- Carries the moving end of a drag chain on a robot's gantry, and keeps the chain and its cables off the drive belt below.
- Datum: x = 0 is the inner face of the left end plate, seen from the front, x outward; y = 0 the chain's end screws, y to the rear; z = 0 the chain's underside.
- End plate: 8 mm thick, top edge at z = -4, M4 threads at y = ±22, z = -15, reached from inside.
- Chain: 24 mm wide, centred at x = 11; M3 screws from above at x = 7 and 15. Up to 174 mm of it lies forward of y = 0, at about 3 N a metre with cables.
- Cables: leave rearward, then turn inboard to a tie point at x = -20, y = 59.
- Belt: x = 11 to 21, top at z = -9; its pulley, at y = 60, reaches z = -8.
- Limits: side frame at x = 24, rear cover at y = 88.
- 150 yearly.

One piece of 2 mm 5052 sheet, laser cut, bent once and anodised, holds the chain's end, supports its run and guides the cables round the corner.

The flange sits on the inner face of the end plate, since the belt fills the gap outside. From there the shelf crosses the plate's top edge with 2 mm to spare, which keeps the bend's inside radius off the corner. It ends 2 mm short of the side frame.

A tongue 16 mm wide reaches 185 mm forward, so all 174 mm of the lying chain is supported. Its free 150 mm carry about 0.6 N with their own weight and sag 0.6 x 150³ / (8 x 70 000 x 10.7) = 0.3 mm. The belt is 7 mm below.

At the rear a wing turns inboard over the pulley. Tie slots before and after the turn hold the cables at both ends of it.

The chain's screws go into self-clinching M3 nuts, because 2 mm of sheet gives only four turns of thread.

The model, in CadQuery:

```python
"""Chain shelf. Here x = 0 is the flange's free face, 2 mm inboard of the end plate, and y runs to the front."""

import cadquery as cq

SIDES = (-1, 1)
CLEAR = {2.5: 2.9, 3: 3.4, 4: 4.5, 5: 5.5, 8: 9}  # clearance holes
CLINCH = {3: 4.2, 4: 5.4, 5: 6.4}  # holes for self-clinching nuts
T, BEND = 2, 4  # sheet thickness and outside bend radius
INNER, PLATE = 434, 8
RAIL_15 = dict(w=15, h=10, pitch=40, top=16, gap=4, wide=32, long=58.8, holes=25, deep=4)  # miniature profile rails, long carriages
END_X = INNER - RAIL_15["top"] - PLATE
Y_LINK = dict(inside=(10, 15), outside=(15, 24), pitch=20, hole=3.5, holes=8)
Y_CHAIN_X, ANCHORS = -421, [(400, 801), (530, 726)]  # fixed and moving end
GUARD_TIE = (-390, 589)

TOP = cq.Workplane("XY")


def block(xs, ys, zs):
    size = [b - a for a, b in (xs, ys, zs)]
    return cq.Workplane("XY", origin=(xs[0], ys[0], zs[0])).box(*size, centered=False)


def make_chain_anchor():
    x = INNER + Y_CHAIN_X
    return (
        cq.Workplane("XZ")
        .polyline([(0, 0), (24, 0), (24, -T), (T, -T), (T, -23), (0, -23)])
        .close()
        .extrude(35, both=True)
        .edges(cq.selectors.NearestToPointSelector((0, 0, 0)))
        .fillet(BEND)
        .edges(cq.selectors.NearestToPointSelector((T, 0, -T)))
        .fillet(BEND - T)
        .copyWorkplane(cq.Workplane("YZ", origin=(T, 0, 0)))
        .pushPoints([(s * 22, -15) for s in SIDES])
        .hole(CLEAR[4], T)
        .copyWorkplane(TOP)
        .pushPoints([(x + s * Y_LINK["holes"] / 2, 0) for s in SIDES])
        .hole(CLINCH[3], T)
        .copyWorkplane(TOP)
        .center(x + 0.5, 0)
        .rarray(8, 56, 2, 2)
        .slot2D(5, 2.5, 90)
        .cutBlind(-T)  # for a cable tie
    )


# the wing's tie point, in the shelf's own coordinates
x = T - END_X - GUARD_TIE[0]
y = ANCHORS[1][0] - GUARD_TIE[1]

p = make_chain_anchor()
for ys in ((y, -35), (35, 185)):
    p = p.union(block((BEND + 1, 21), ys, (-T, 0)))
p = p.union(block((x - 10, 21), (y - 20, y + 18), (-T, 0)).edges("|Z").fillet(4))

result = (
    p.copyWorkplane(TOP)
    .pushPoints([(x, y + s * 6) for s in SIDES])
    .slot2D(5, 2.5)
    .cutBlind(-T)
)
```
